Fitters renew the worn main contacts of a 160 A crane contactor on site; this is the stationary one of each pair.
- It seats on a copper carrier 16 mm wide with two faces at right angles, one facing forward and one facing down. Their common corner, the datum, is rounded to 8 mm radius.
- One M6 bolt passes into the downward face, 15.5 mm behind the forward face. The contact must not turn as the bolt is tightened.
- The moving finger, 16 mm wide, lands about 27.3 mm above the corner, on a plane 6 mm in front of the forward face. It presses with 19 N and wipes about 1 mm upward.
- Wear allowance: 3 mm. It must still carry 160 A when worn.
- It makes and breaks up to 1,600 A, 300 times an hour; the arc is driven upward, away from the corner.
- Width available in the arc chamber: 20 mm.
- Three per unit, 36,000 a year, plus spares.

As a wearing part it should be cheap and quick to change, so it is a piece of 16 x 6 mm copper bar, bent once, drilled once and silver-plated. Silver keeps the new contact face and the bolted joint free of insulating oxide.

The angle rests on both faces of the carrier. The forward face stops it turning, so one bolt is enough. That bolt goes through the short leg, round the corner from the arc, where its head is not burnt.

The inside of the bend has a 7 mm radius. This clears the carrier's 8 mm corner, so both flat faces seat fully; a larger inside radius than the carrier's would ride on the corner.

Thickness follows from wear. New, the bar carries 160 / (16 x 6) = 1.7 A/mm². With 3 mm burnt away it still has 48 mm², or 3.3 A/mm². The contact leg ends 32.5 mm above the corner, about 4 mm past the end of the wipe, so the arc can move off the working area toward the tip.

CAD program (FreeCAD, mm):

```python
"""Fixed contact. An angle that lies on the carrier's seat, so that it cannot turn, and is bolted to its leg, away from the arc.

Forward is +z and up is -y. The carrier's corner, taken as sharp, is at y = -27.5, z = 71, and x = 0 is the middle of the width."""

import FreeCAD as App
import Part
from FreeCAD import Vector
import math

BLOWOUT = Vector(-55, 48, 0)
CARRIER_W = 16
CARRIER_T = 4
HORN_R = 21
LEG_Y = -29.5
CONTACT_T, CONTACT_BEND, CONTACT_TIP_Y, CONTACT_TAIL_Z, CONTACT_BOLT_Z = 6, 10, -60, 47, 55.5
SEAT_Z = BLOWOUT.y + HORN_R
CONTACT_Y, CONTACT_Z = (middle + (CARRIER_T + CONTACT_T) / 2 for middle in (LEG_Y, SEAT_Z))

# The bend's centre, and the radii of its two faces
bend_y, bend_z = CONTACT_Y - CONTACT_BEND, CONTACT_Z - CONTACT_BEND
outer_r, inner_r = CONTACT_BEND + CONTACT_T / 2, CONTACT_BEND - CONTACT_T / 2


def point(y, z):
    """A point of the profile, on the contact's side face."""
    return Vector(-CARRIER_W / 2, y, z)


def on_bend(radius, angle):
    """A point of the bend, with the angle in degrees from +y towards +z."""
    a = math.radians(angle)
    return point(bend_y + radius * math.cos(a), bend_z + radius * math.sin(a))


tail_outer = point(bend_y + outer_r, CONTACT_TAIL_Z)
tail_inner = point(bend_y + inner_r, CONTACT_TAIL_Z)
tip_outer = point(CONTACT_TIP_Y, bend_z + outer_r)
tip_inner = point(CONTACT_TIP_Y, bend_z + inner_r)

profile = Part.Wire([
    Part.LineSegment(tail_outer, on_bend(outer_r, 0)).toShape(),
    Part.Arc(on_bend(outer_r, 0), on_bend(outer_r, 45), on_bend(outer_r, 90)).toShape(),
    Part.LineSegment(on_bend(outer_r, 90), tip_outer).toShape(),
    Part.LineSegment(tip_outer, tip_inner).toShape(),
    Part.LineSegment(tip_inner, on_bend(inner_r, 90)).toShape(),
    Part.Arc(on_bend(inner_r, 90), on_bend(inner_r, 45), on_bend(inner_r, 0)).toShape(),
    Part.LineSegment(on_bend(inner_r, 0), tail_inner).toShape(),
    Part.LineSegment(tail_inner, tail_outer).toShape(),
])
contact = Part.Face(profile).extrude(Vector(CARRIER_W, 0, 0))

bolt_hole = Part.makeCylinder(3.3, 2 * CONTACT_T, Vector(0, CONTACT_Y - CONTACT_T, CONTACT_BOLT_Z), Vector(0, 1, 0))
contact = contact.cut(bolt_hole)

result = contact
Part.show(result)
```
